Your part turns a 24-place disc by one place per half turn. Its axis lies 190 mm from the disc's. Two needle rollers, Ø19 with plain Ø8 studs 13 long, must enter the disc's radial slots in line with them.

Datum is the plane the rollers are mounted on; count backwards from there:

- up to 21: a clear space of Ø82
- 22 to 38: a 6206 bearing (30 × 62 × 16)
- 59.5 to 151.5: a worm gearbox's hollow shaft, bore 25, for an 8 mm key

Behind the gearbox, a flag that signals each half turn is clamped on by a central M6 screw and timed by a Ø3 pin, 8 off the axis. The same screw must hold your part in the hollow shaft.

The gearbox gives 58 N m at 43 rpm, with a start and a stop for every move. Greased surroundings; 600 a year.

For a roller to enter a slot in line with it, its crank must be 190 × sin 7.5° = 24.8 mm. Two rollers opposite each other give one place per half turn.

Crank and shaft are one piece of C45, turned from bar, so there is no joint to slip. The Ø74 flange leaves 8 mm of metal outside the stud holes and 4 all round in the clear space. It is 14 thick to take the 13 mm studs, each held by a radial set screw.

The roller force is 58 / 0.0248 = 2.3 kN, about 36 mm ahead of the bearing's middle. That bends the Ø30 seat with 85 N m, or 32 MPa. The seat is 30.012 for a press fit, against a Ø37 shoulder.

Behind it the shaft steps to Ø24.98, with a 70 mm keyway. It ends 1 mm short of the hollow shaft, so the M6 screw pulls the Ø29 shoulder home.

The part in build123d (millimetres):

```python
"""Driver."""

import math
from build123d import *

K5 = 0.012
COARSE = {3: 0.5, 4: 0.7, 5: 0.8, 6: 1, 8: 1.25, 10: 1.5, 12: 1.75, 16: 2}  # pitches of ISO 261
DRILL_POINT = math.tan(math.radians(31)) / 2  # its height, in diameters
PLATE_Y = 160
POTS = 24
PITCH = 360 / POTS
DRIVER_Z = -190
DRIVER_D = 74
DRIVER_T = 14
CRANK = -DRIVER_Z * math.sin(math.radians(PITCH / 2))
DRIVER_Y, WORM_FACE_Y = 138, 200
WORM_HALF = 43.5
WORM_HUB = 46
WORM_BORE = 25
WORM_Y = WORM_FACE_Y + WORM_HALF
DRIVER_BEARING = (30, 62, 16)
DRIVER_KEY = (8, 8.5, WORM_Y - DRIVER_Y - 35, WORM_Y - DRIVER_Y + 35)  # the keyway's width, floor and ends
RIGHT = (1, 0, 0)
BACK = (0, 1, 0)


def place(x, y, z, way):
    """A place whose own z axis points the given way."""
    return Location(Plane((x, y, z), BACK if way[0] else RIGHT, way))


def polar(r, angle, about=(0, 0)):
    return about[0] + r * math.cos(math.radians(angle)), about[1] + r * math.sin(math.radians(angle))


def circle_of(centre, r, count, start=0, z=0):
    return [centre * Pos(*polar(r, start + 360 / count * k), z) for k in range(count)]


def radial(r, angle, z=0):
    """A place on a cylinder about z, its own z axis pointing outward."""
    return Rot(0, 0, angle) * place(r, 0, z, RIGHT)


FLIP = Rot(180, 0, 0)
FOLLOWER_AT = circle_of(FLIP, CRANK, 2)
FOLLOWER_SET_SCREWS = [radial(DRIVER_D / 2, a, DRIVER_T / 2) for a in (0, 180)]
FLAG_PIN = Pos(-8, 0, -7)
CUT = Mode.SUBTRACT
ON_BASE = (Align.CENTER, Align.CENTER, Align.MIN)
FACING = Plane.XZ  # sketches in x and z, as seen from -y
SIDE = Plane.YZ  # sketches in y and z, as seen from +x


def boss(d, z0, z1, places=(Pos(),), mode=Mode.ADD):
    """A round boss from z0 to z1 along the axis of each place."""
    with Locations(*[p * Pos(0, 0, z0) for p in places]):
        Cylinder(d / 2, z1 - z0, align=ON_BASE, mode=mode)


def bore(d, z0, z1, places=(Pos(),)):
    boss(d, z0, z1, places, CUT)


def outline(points, radius=0):
    """A sketch through corners (u, v) or (u, v, radius)."""
    with BuildSketch(mode=Mode.PRIVATE) as sketch:
        with BuildLine():
            Polyline(*[p[:2] for p in points], close=True)
        make_face()
        for p in points:
            if r := p[2] if len(p) > 2 else radius:
                fillet(sketch.vertices().sort_by_distance((*p[:2], 0))[0], r)
    return sketch.sketch


def turned(points, mode=Mode.ADD, at=Pos()):
    """Revolves an outline of (diameter, z) about z."""
    revolve(at * (FACING * outline([(p[0] / 2, *p[1:]) for p in points])), Axis.Z.located(at), mode=mode)


def stepped(start, steps, lead=0.5):
    """A shaft from z = start through steps of (diameter, z where it ends), both ends chamfered."""
    points, z = [], start
    for d, end in steps:
        points, z = points + [(d, z), (d, end)], end
    first, last = steps[0][0], steps[-1][0]
    turned([(0, start), (first - 2 * lead, start), (first, start + lead), *points[1:-1], (last, z - lead), (last - 2 * lead, z), (0, z)])


def tap_drill(d, pitch=None):
    return round(d - (pitch or COARSE[d]) + 0.01, 1)


def turned_at(points, places, mode=Mode.ADD):
    with BuildPart(mode=Mode.PRIVATE) as feature:
        turned(points)
    with Locations(*places):
        add(feature.part, mode=mode)


def tap_hole(d, depth, places, top=0, pitch=None):
    """A blind thread, so deep under z = top of each place; the drill goes three pitches further."""
    core, end = tap_drill(d, pitch), top - depth
    floor = end - 3 * (pitch or COARSE[d])
    turned_at([(0, top), (d, top), (d, end), (core, end), (core, floor), (0, floor - DRILL_POINT * core)], places, CUT)


def key_seat(width, floor, z0, z1):
    """A round-ended keyway on the +x side of a shaft."""
    extrude(SIDE.offset(floor) * Pos(0, (z0 + z1) / 2) * slot(z1 - z0 - width, width, 90), 20, mode=CUT)


def slot(centres, width, angle=0):
    with BuildSketch(mode=Mode.PRIVATE) as sketch:
        SlotCenterToCenter(centres, width, rotation=angle)
    return sketch.sketch


sleeve0, sleeve1 = WORM_Y - WORM_HUB - DRIVER_Y, WORM_Y + WORM_HUB - DRIVER_Y
seat, _, width = DRIVER_BEARING
with BuildPart() as driver:
    stepped(0, [(DRIVER_D, DRIVER_T), (seat + 7, PLATE_Y - DRIVER_Y), (seat + K5, PLATE_Y - DRIVER_Y + width + 1), (seat - 1, sleeve0),
                (WORM_BORE - 0.02, sleeve1 - 1)])  # shaft seat 6206, keyed shaft 25
    bore(8, -DRIVER_T, 0, FOLLOWER_AT)
    bore(5, CRANK - DRIVER_D / 2, 0, FOLLOWER_SET_SCREWS)
    key_seat(*DRIVER_KEY)
    tap_hole(6, 15, [Pos(0, 0, sleeve1 - 1)])
    bore(3, sleeve1 - 2, sleeve1 + 6, [FLAG_PIN])

result = driver.part
```
